The visor fills the face opening of a toy robot's helmet, which is also a lid that springs open through 100 degrees onto a stop. It takes punches. Yearly need: 100,000.

Datum: y backward from the helmet's screw boss, z up from its lower rim. The helmet's inner face is a dome: x ±16.9, y -23.3 to 13.9, corners of 15 mm, sides leaning in 2 degrees, top at z 27.6 with a 13 mm crown radius. Its wall is 1.6 mm thick. Seen from the side, the opening lies ahead of a line through (y, z) = (-6.5, 35), (-7.1, 16.7), (-21.4, 3.4) and (-33.5, 2.8).

The boss is 4.8 mm across. Its underside is at z 22.2, with a hole for a 2.3 mm thread-forming screw, 8 long, driven from below; the head is 1.9 high. A loose figure's head, 9 mm across, reaches z 16.6 just ahead of the boss.

One screw has to hold a shell that is struck from the front. I let the helmet's edge share the blow with the screw.

The shell is 1.4 mm thick and follows the dome 0.3 mm outside the helmet's inner face. Its edges therefore overlap the opening's edge by 0.3 mm of their thickness, with a gap of 0.1 mm before they meet (above z 22.2 it is 0.2 to 0.4 mm, so the edges below bear first), and the face stays 1.3 mm below the helmet's outer surface, where it is less easily scratched.

A tongue 7.4 mm wide runs back from the top to the boss. It is 2.8 mm thick, so 5.2 mm of the screw grips the helmet, and the head still clears the figure by 0.9 mm.

The tongue hangs from the shell by an upright neck only 1.3 mm thick, and the helmet's edge gives no help when the visor is pushed outward, as by a finger inside the open lid. In ABS that yields at 40 MPa, the neck alone would bear 7.2 x 1.3² / 6 x 40 = 81 N mm, which is 4 N at the visor's lower edge, 18.8 mm further down: too little for a toy. Two ribs 1.2 mm thick therefore join the tongue's front to the shell, reaching 5.6 mm ahead of the neck and no lower than the tongue. Neck and ribs together bear about 900 N mm, so the tongue itself sets the limit: 7.2 x 2.8² / 6 x 40 = 376 N mm, which is 20 N. The ribs stand under the raised tab, where the wall is at least 2.1 mm thick; they are less than 60% of that, which keeps sink marks off the polished face.

The part is black ABS from a polished cavity, gated at the tongue's hidden end. A small raised tab stands on top.

The part in build123d (millimetres):

```python
"""Visor. The brief's datum lies at y 1.5, z 157 here."""

from functools import cache
from math import radians, tan
from build123d import *

THIN_WALL = 1.4
DRAFT, RIB_DRAFT = 1, 0.6
CLEAR_D = 2.6
HEAD_W, HEAD_FRONT, HEAD_BACK, HEAD_CORNER = 33.8, -21.8, 15.4, 15
HEAD_BASE, HEAD_TOP, HEAD_CROWN = 157, 184.6, 13
VISOR_LINE = [(-5, 192), (-5.6, 173.7), (-19.9, 160.4), (-32, 159.8)]
VISOR_TAB = [(4.8, -12.6), (7.2, -5.4)]
VISOR_OUT, TAB_TOP = 0.3, 186
VISOR_SCREW_Y, VISOR_TONGUE = 1.5, 2.8
X, Y, Z = Vector(1, 0, 0), Vector(0, 1, 0), Vector(0, 0, 1)
FAR = 150


def rect(a0, a1, b0, b1):
    return [(a0, b0), (a1, b0), (a1, b1), (a0, b1)]


def sheet(axis, at):
    """The sketch plane square to an axis; its coordinates are the two others, in their order."""
    return {"x": Plane.YZ.offset(at), "y": Plane.XZ.offset(-at), "z": Plane.XY.offset(at)}[axis]


def drafted(sketch, axis, start, end, draft=RIB_DRAFT):
    """A flat sketch, extruded along an axis. It narrows toward the end by the draft, or widens if that is negative."""
    way = {"x": X, "y": Y, "z": Z}[axis] * (1 if end > start else -1)
    plane = sheet(axis, start)
    with BuildPart() as body:
        extrude(plane * sketch, abs(end - start), dir=way)
    solid = body.solid()
    sides = [face for face in solid.faces() if abs(face.normal_at().dot(way)) < 0.01]
    return solid.draft(sides, Plane(plane.origin, z_dir=way), draft) if draft else solid


def outline(points, corner=0, grow=0):
    """A polygon with round corners, whose sides may stand further out by grow."""
    if sum(a[0] * b[1] - a[1] * b[0] for a, b in zip(points, points[1:] + points[:1])) < 0:
        points = points[::-1]
    outward = [(Vector(b) - Vector(a)).cross(Z).normalized() for a, b in zip(points, points[1:] + points[:1])]
    with BuildSketch() as sketch:
        Polygon(*(Vector(p) + (m + n) * grow / (1 + m.dot(n)) for p, m, n in zip(points, outward[-1:] + outward, outward)), align=None)
        if corner:
            fillet(sketch.vertices(), corner)
    return sketch.sketch


def pad(axis, points, start, end, draft=RIB_DRAFT, corner=0, grow=0):
    """A drafted extrusion of a polygon: a rib, a lug or a pocket."""
    return drafted(outline(points, corner, grow), axis, start, end, draft)


def peg(at, way, d, length, draft=RIB_DRAFT):
    """A boss or a cored hole, d across where it starts."""
    plane = Plane(at, z_dir=way)
    if not draft:
        return Solid.make_cylinder(d / 2, length, plane)
    return Solid.make_cone(d / 2, d / 2 - length * tan(radians(draft)), length, plane)


def bore(at, way, d, length, lead=0.0):
    """A plain hole, with a lead-in at its mouth."""
    hole = peg(at, way, d, length, 0)
    return hole.fuse(peg(at, way, d + 2 * lead, lead, 45)) if lead else hole


def facet(a, b, c):
    a, b, c = Vector(a), Vector(b), Vector(c)
    return Plane(a, z_dir=(b - a).cross(c - a))


def flanks(axis, points):
    """The planes along an axis through a chain of points."""
    near, far = sheet(axis, 0), sheet(axis, 1)
    return [facet(near.from_local_coords(a), near.from_local_coords(b), far.from_local_coords(a)) for a, b in zip(points, points[1:])]


def paired(planes, across=X):
    flip = lambda v: v - across * 2 * v.dot(across)
    return planes + [Plane(flip(p.origin), z_dir=flip(p.z_dir)) for p in planes]


def faceted(middle, planes, wall=0.0, edge=0.0):
    """A block cut to its facets. With a wall: the room inside it. With an edge: its edges are rounded."""
    middle = Vector(middle)
    block = Solid.make_box(FAR, FAR, FAR, Plane(middle - Vector(FAR, FAR, FAR) / 2))
    for plane in planes:
        out = plane.z_dir if (plane.origin - middle).dot(plane.z_dir) > 0 else -plane.z_dir
        block = block.split(Plane(plane.origin - out * (wall + edge), z_dir=out), Keep.BOTTOM)
    return block.offset_3d([], edge) if edge else block


@cache
def dome(grow=0.0):
    """The helmet's inner face, or a face that much outside it."""
    with BuildPart() as head:
        with BuildSketch(Plane.XY.offset(HEAD_BASE)):
            with Locations((0, (HEAD_FRONT + HEAD_BACK) / 2)):
                RectangleRounded(HEAD_W + 2 * grow, HEAD_BACK - HEAD_FRONT + 2 * grow, HEAD_CORNER + grow)
        extrude(amount=HEAD_TOP - HEAD_BASE + grow, taper=2)
        fillet(head.faces().sort_by(Axis.Z)[-1].edges(), HEAD_CROWN + grow)
    return head.part


def face_opening(grow=0.0):
    return pad("x", VISOR_LINE + [(VISOR_LINE[-1][0], VISOR_LINE[0][1])], -30, 30, 0, grow=grow)


VISOR_SEAT = HEAD_TOP - 5.4  # underside of the helmet's screw boss


def visor_tongue():
    """It carries the visor on the helmet's screw boss."""
    return pad("z", rect(-3.7, 3.7, VISOR_LINE[0][0] - 2, VISOR_SCREW_Y + 3.1), HEAD_TOP - 0.4, VISOR_SEAT - VISOR_TONGUE, DRAFT, 1)


def visor_ribs():
    """They stiffen the neck between tongue and shell, and end under the tab, whose thicker wall keeps them from showing."""
    return [pad("z", rect(s * 1.5, s * 2.7, VISOR_TAB[0][1], VISOR_LINE[0][0] - 1.5), HEAD_TOP - 0.4, VISOR_SEAT - VISOR_TONGUE) for s in (1, -1)]


def behind_visor():
    return pad("z", rect(-30, 30, VISOR_LINE[1][0], 60), VISOR_SEAT, HEAD_TOP + 30, -RIB_DRAFT)


@cache
def visor_skin():
    (a, front), (b, back) = VISOR_TAB
    tab = paired([facet((a, front, TAB_TOP), (b, back, TAB_TOP), (a + 1, front, TAB_TOP - 2.4))]) + flanks("x", [(front - 1.2, TAB_TOP - 4), (front, TAB_TOP - 0.8), (back, TAB_TOP), (back + 0.1, TAB_TOP - 4), (front - 1.2, TAB_TOP - 4)])
    with BuildPart() as skin:
        add([dome(VISOR_OUT), faceted((0, front + 3, TAB_TOP - 2), tab)])
    return skin.part


with BuildPart() as visor:
    add(visor_skin())
    add(face_opening(-0.1), mode=Mode.INTERSECT)
    add(dome(VISOR_OUT - THIN_WALL), mode=Mode.SUBTRACT)
    add([visor_tongue(), *visor_ribs()])
    add([behind_visor(), bore((0, VISOR_SCREW_Y, VISOR_SEAT - 4), Z, CLEAR_D, 5)], mode=Mode.SUBTRACT)

result = visor.part
```
